- Four of these hang a drone's spray tank, with pump and battery, from its landing legs. 4,000 a year.
- The leg is a 19.05 mm tube that leans 20 degrees inward as it rises. It has a 4.1 mm cross hole, parallel to the aircraft's length.
- Datum: where the leg's axis meets the level of the tank's mounting face. The cross hole lies 16 mm up the leg from there.
- The tank offers an upright M4 thread, 33 mm inboard of the datum, in a brass flange 10 mm across.
- The thread stands in a pocket 40 mm wide. The pocket's end wall is 11 mm beyond the thread and leans like the leg.
- Worst pull: 165 N downward at the thread, in a 3 g landing.
- Spray liquid, sun, washing.

The leg leans and the tank's screw is upright, so one part has to join two directions 20 degrees apart. I mould it in glass-filled nylon along the leg's axis, which lets the leg's bore and the screw hole draw with the mould.

A sleeve 28 mm long slides on the leg. Its bore has draft, from 19.4 mm at the top to 19.9 mm at the datum, so it has 0.3 to 0.9 mm of play on the tube. A 4.1 mm hole drilled across it takes the bolt that stops it slipping.

The foot is level and 4 mm thick. Its screw hole follows the leg's slant, so it is 5.5 mm wide, or 5.9 mm measured level: over 4 mm of thickness the slant uses up 1.5 mm, and 4.4 mm stays clear for an upright M4 screw.

Two gussets carry the bending. They stand 22 mm high beside the sleeve and fall away toward the screw. With 165 N about 20 mm out from the sleeve, they see roughly 5 MPa. The trough between them is at least 12.4 mm wide, enough for the screw's head, a washer and a key.

The model, in FreeCAD:

```python
"""Tank bracket."""

import math

import FreeCAD as App
import Part
from FreeCAD import Vector

DRAFT = 1
M4_CLEAR = 4.5
LEG_SPLAY = 20
FITTING_D, FITTING_BORE, LEG_BOLT_HOLE = 24, 19.25, 4.1
BRACKET_H, BRACKET_BOLT, BRACKET_FOOT, BRACKET_REACH = 28, 16, 4, 33
LEVEL = App.Rotation(Vector(0, 1, 0), LEG_SPLAY)  # the horizontal, seen from a leg


def prism(points, along):
    """A polygon, extruded."""
    return Part.Face(Part.makePolygon(points + points[:1])).extrude(along)


def levelled(shape):
    return shape.rotated(Vector(0, 0, 0), Vector(0, 1, 0), LEG_SPLAY)


def above_level(height):
    """The space above a height over the horizontal."""
    return levelled(Part.makeBox(200, 200, 100, Vector(-100, -100, height)))


def arm_outline(reach, z, inset):
    """The arm's outline with rounded far corners, drawn in by the draft."""
    slope = math.atan2(11.5 - 9, reach)
    front = Vector(-inset, 11.5 - inset * math.tan(slope) - inset / math.cos(slope), z)
    center = Vector(-reach + 6, 11.5 - (reach - 6) * math.tan(slope) - 6 / math.cos(slope), z)
    radius = 6 - inset

    def on_corner(angle):
        return center + Vector(math.cos(angle), math.sin(angle), 0) * radius

    def other_side(p):
        return Vector(p.x, -p.y, p.z)

    start, end = math.pi / 2 + slope, math.pi
    a, b, c = on_corner(start), on_corner((start + end) / 2), on_corner(end)
    return Part.Wire([
        Part.LineSegment(front, a).toShape(),
        Part.Arc(a, b, c).toShape(),
        Part.LineSegment(c, other_side(c)).toShape(),
        Part.Arc(other_side(c), other_side(b), other_side(a)).toShape(),
        Part.LineSegment(other_side(a), other_side(front)).toShape(),
        Part.LineSegment(other_side(front), front).toShape(),
    ])


def bracket_moulding():
    reach = BRACKET_REACH + 7
    inset = 40 * math.tan(math.radians(DRAFT))
    part = Part.makeLoft([arm_outline(reach, -6, 0), arm_outline(reach, 34, inset)], True, True)
    side = [(-reach - 10, 0), (10, 0), (10, 22), (-18, 22), (-reach + 2, BRACKET_FOOT + 1), (-reach - 10, BRACKET_FOOT + 1)]
    part = part.common(levelled(prism([Vector(x, -15, z) for x, z in side], Vector(0, 30, 0))))

    # the trough between the two gussets
    trough = prism([Vector(0, y, z) for y, z in [(6.2, -6), (7, 40), (-7, 40), (-6.2, -6)]], Vector(-reach - 5, 0, 0))
    part = part.cut(trough.common(above_level(BRACKET_FOOT)))

    radius, length = (FITTING_D + 0.5) / 2, BRACKET_H + 8
    post = Part.makeCone(radius, radius - length * math.tan(math.radians(0.6)), length, Vector(0, 0, -8))
    part = part.fuse(post.common(above_level(0))).removeSplitter()

    radius, length = FITTING_BORE / 2, BRACKET_H + 14
    part = part.cut(Part.makeCone(radius + length * math.tan(math.radians(0.55)), radius, length, Vector(0, 0, -8)))

    foot_hole = LEVEL.multVec(Vector(-BRACKET_REACH, 0, BRACKET_FOOT / 2)) - Vector(0, 0, 5)
    return part.cut(Part.makeCylinder((M4_CLEAR + 1) / 2, 10, foot_hole))


cross_hole = Part.makeCylinder(LEG_BOLT_HOLE / 2, 30, Vector(0, -15, BRACKET_BOLT), Vector(0, 1, 0))

result = bracket_moulding().cut(cross_hole).removeSplitter()
Part.show(result)
```
